This part carries an etcher's platen, which travels 80 mm up and down in vacuum; 40 are needed a year. Heights count from its underside, where an earthed can of 110 mm outside diameter bears and three pillars with M6 studs, 9 mm long, hold it on a 94 mm circle at 30°, 150° and 270°: a 316L bellows of 0.3 mm diaphragms, 150 mm outside, ends 2 mm below, and an alumina ring, 216 mm outside and 80 mm inside, lies 15 mm above, with twelve holes on the same circle from 15° on for the M6 screws of the RF electrode. Inside the bellows is air, which also reaches the electrode and lifts with 1.4 kN, while the lift can pull 2.7 kN; live tubes fill a 74 mm circle in the middle, and an earthed shield of 220 mm inside diameter hangs on the rim by four M4 screws, 7.5 mm up, at 0°, 90°, 180° and 270°.

The bellows decides the material: its thin 316L diaphragm must be welded on vacuum-tight, so the ring is 316L too, turned from thick tube. A 15 mm ring would draw the heat out of such a weld. I therefore turn a lip on the underside, 150 mm outside, 0.5 mm thick and 2 mm high, that melts together with the diaphragm.

On top, a groove 2.25 mm deep squeezes a 3 mm O-ring by 25%. Its mean diameter is 130 mm, so the holes for the electrode's screws and the pillars lie inside it, in air, and can't leak. The twelve 6.6 mm holes and the three M6 threads for the pillars share the 94 mm circle with about 6 mm of metal between a pillar's thread and the next screw hole.

The 80 mm bore leaves 3 mm of air round the live tubes. The rim measures 219.9 mm, so that the shield slips over, and has four M4 threads to hold it.

CAD program (build123d, mm):

```python
"""Platen base; its underside lies at z = 100."""

from math import cos, radians, sin
from typing import NamedTuple
from build123d import *

CUT = Mode.SUBTRACT
HERE = (Location(),)
WAY = {"+x": (1, 0, 0), "-x": (-1, 0, 0), "+y": (0, 1, 0), "-y": (0, -1, 0), "+z": (0, 0, 1), "-z": (0, 0, -1)}
ACROSS = {"+x": "+y", "-x": "-y", "+y": "-x", "-y": "+x", "+z": "+x", "-z": "+x"}


def point(along, spot, level):
    u, v = spot
    return {"x": (level, u, v), "y": (u, level, v), "z": (u, v, level)}[along[-1]]


def facing(at, way, turn=0):
    """A frame whose z looks along way; its y is up where way is level."""
    return Location(Plane(at, WAY[ACROSS[way]], WAY[way])) * Rot(0, 0, turn)


def polar(r, angle):
    return r * cos(radians(angle)), r * sin(radians(angle))


def circle(r, n, start=0):
    return [polar(r, start + 360 * k / n) for k in range(n)]


def middle(pair):
    return (pair[0] + pair[1]) / 2


def extent(pair):
    return pair[1] - pair[0]


class Screws(NamedTuple):
    """Like screws that go in along way; their heads bear at level, and they pass grip before the thread takes them."""

    kind: str
    d: float
    length: float
    grip: float
    way: str
    level: float
    spots: list
    sink: float = 0
    frames: tuple = HERE
    stuff: str = "Stainless"

    @property
    def name(self):
        return f"{self.stuff} {HEADS[self.kind]} screw M{self.d}x{self.length}"

    def seats(self, frames=None):
        back = {"+": "-", "-": "+"}[self.way[0]] + self.way[1]
        return [frame * facing(point(self.way, spot, self.level), back) for frame in frames or self.frames for spot in self.spots]


class Seal(NamedTuple):
    """An O-ring in a groove of the face that frame looks out of: round, or a rectangle with corners of r."""

    frame: Location
    cord: float
    width: float
    height: float = 0
    r: float = 0

    def seats(self):
        return [self.frame * Pos(0, 0, -GROOVE_DEPTH * self.cord / 2)]


CAP, BUTTON, HEX = "ISO4762", "ISO7380", "ISO4017"
HEADS = {CAP: "cap", BUTTON: "button", HEX: "hexagon"}
PITCH = {3: 0.5, 4: 0.7, 5: 0.8, 6: 1, 8: 1.25, 10: 1.5, 12: 1.75, 16: 2, 20: 2.5}
CLEARANCE = {3: 3.4, 4: 4.5, 5: 5.5, 6: 6.6, 8: 9, 10: 11, 12: 13.5}
CAP_HEAD = {3: (5.5, 2.5), 4: (7, 3), 5: (8.5, 4), 6: (10, 5), 8: (13, 6), 10: (16, 8), 12: (18, 10)}  # across, key
GROOVE_DEPTH, GROOVE_WIDTH = 0.75, 1.35  # of an O-ring's cord
CHAMBER_FLOOR = 25
WELD_LIP_T, WELD_LIP_H = 0.5, 2
PLATEN_D, PLATEN_HOLE, PLATEN_BASE_Z = 220, 80, (100, 115)
BELLOWS_FLANGE_Z = (CHAMBER_FLOOR, 40)
BELLOWS_D, BELLOWS_Z = (112, 150), (BELLOWS_FLANGE_Z[1] + WELD_LIP_H, PLATEN_BASE_Z[0] - WELD_LIP_H)
INSULATOR_Z = (PLATEN_BASE_Z[1], 130)
PILLARS = circle(47, 3, 30)
ELECTRODE_SCREW = Screws(CAP, 6, 40, INSULATOR_Z[1] - PLATEN_BASE_Z[0], "+z", PLATEN_BASE_Z[0], circle(47, 12, 15), stuff="PEEK")  # atmosphere and seals load each with 12 MPa
SHIELD_SCREW = Screws(BUTTON, 4, 8, 3, "-x", PLATEN_D / 2 + 3, [(0, middle(PLATEN_BASE_Z))], frames=tuple(Rot(0, 0, a) for a in (0, 90, 180, 270)))
INSULATOR_SEAL = Seal(Pos(0, 0, PLATEN_BASE_Z[1]), 3, 130)


def span(size):
    return sorted(size) if isinstance(size, (tuple, list)) else (-size, size)


def across(along, reach):
    return Plane(point(along, (0, 0), span(reach)[0]), WAY["+y" if along == "x" else "+x"], WAY["-y" if along == "y" else "+" + along])


def pull(sketch, along, reach, mode):
    extrude(sketch, extent(span(reach)), dir=WAY["+" + along], mode=mode)


def rods(along, spots, d, reach, mode=Mode.ADD):
    with BuildSketch(across(along, reach)) as outline:
        with Locations(*spots):
            Circle(d / 2)
    pull(outline.sketch, along, reach, mode)


def holes(along, spots, d, reach):
    rods(along, spots, d, reach, CUT)


def ring(inside, outside, z, mode=Mode.ADD):
    low, high = span(z)
    turned([(inside / 2, low), (outside / 2, low), (outside / 2, high), (inside / 2, high)], mode=mode)


def turned(profile, frame=Location(), mode=Mode.ADD):
    """A profile of (radius, z), revolved about the frame's z."""
    with BuildSketch(Plane(frame * Plane.XZ.location)) as outline:
        Polygon(*profile, align=None)
    revolve(outline.sketch.faces(), frame.z_axis, mode=mode)


def drilled(frames, d, z):
    with Locations(*[frame * Pos(0, 0, middle(z)) for frame in frames]):
        Cylinder(d / 2, extent(z), mode=CUT)


def clear(screws, frames=None):
    """Clearance holes, and counterbores where the heads are sunk."""
    drilled(screws.seats(frames), CLEARANCE[screws.d], (-screws.grip - 0.1, 0.1))
    if screws.sink:
        drilled(screws.seats(frames), CAP_HEAD[screws.d][0] + 1, (0, screws.sink))


def tap(screws, frames=None, further=0):
    drilled(screws.seats(frames), screws.d, (-screws.length - 2 * PITCH[screws.d] - further, 0.1 - screws.grip))


def groove(seal):
    """The ring is laid round the inner wall; the air is inside it here and pushes it outward."""
    with BuildSketch(Plane(seal.frame)) as outline:
        for more, mode in (((2 * GROOVE_WIDTH - 1) * seal.cord, Mode.ADD), (-seal.cord, CUT)):
            RectangleRounded(seal.width + more, seal.height + more, seal.r + more / 2, mode=mode) if seal.r else Circle((seal.width + more) / 2, mode=mode)
    extrude(outline.sketch, -GROOVE_DEPTH * seal.cord, mode=CUT)


def weld_lip(d, z):
    ring(d - 2 * WELD_LIP_T, d, z)


with BuildPart() as base:
    ring(PLATEN_HOLE, PLATEN_D - 0.1, PLATEN_BASE_Z)
    weld_lip(BELLOWS_D[1], (BELLOWS_Z[1], PLATEN_BASE_Z[0]))
    groove(INSULATOR_SEAL)
    clear(ELECTRODE_SCREW)
    holes("z", PILLARS, 6, (PLATEN_BASE_Z[0], PLATEN_BASE_Z[0] + 11))
    tap(SHIELD_SCREW)

result = base.part
```
